- Sits on the front end of a telescope's sliding eyepiece tube. It stops the tube on the way out and holds the first lens in.
- Datum: the tube's front end, 18 mm outside and 16.2 inside, brass.
- First lens: 16 mm across, 25 mm face radius, inside the tube. It must seat on a 14 mm circle at the datum, and those 14 mm stay clear for light.
- On the way out the ring must meet the front face of a surrounding tube (bore 18.1) when that face is 5 behind the datum.
- It travels inside a 24 mm bore.
- Load: a hard pull of 50 N.
- Out of sight, dry.
- 600 a year.

Two jobs at the same place suggest one stepped ring. The rear part is a socket 5 mm deep that slips over the tube, so its rear face lies where the stop is wanted. The front part is a lip, 1.5 mm thick with a 14 mm hole, against which the lens seats.

It is turned from free-cutting brass and soft soldered. The socket is 18.1 mm across for a thin solder gap, and the joint covers 18 × π × 5 = 283 mm², so a 50 N pull puts only 0.2 MPa on it.

The outside is 20 mm. Inside its 0.2 mm chamfer, that overlaps the 18.1 mm bore by 0.75 mm all round, enough to stop on, and leaves 2 mm to the surrounding 24 mm bore, so the ring never rubs.

CAD program (CadQuery, mm):

```python
"""Stop ring. Its rear face is at z = 0, the tube's front end (the datum) at z = 5; z points forward."""

import cadquery as cq

EDGE = 0.3
SOLDER_GAP = 0.1
DRAW_D = 18
STOP_D, STOP_LEN, STOP_SOCKET = 20, 6.5, 5
LENS_SEAT_D = 14


bore = DRAW_D + SOLDER_GAP
ring = (
    cq.Workplane("XY")
    .circle(STOP_D / 2)
    .extrude(STOP_LEN)
    .faces("<Z").edges().chamfer(0.2)
    .faces(">Z").edges().chamfer(EDGE)
    .faces(">Z").workplane().hole(LENS_SEAT_D)
    .cut(cq.Workplane("XY").circle(bore / 2).extrude(STOP_SOCKET))
)

result = ring
```
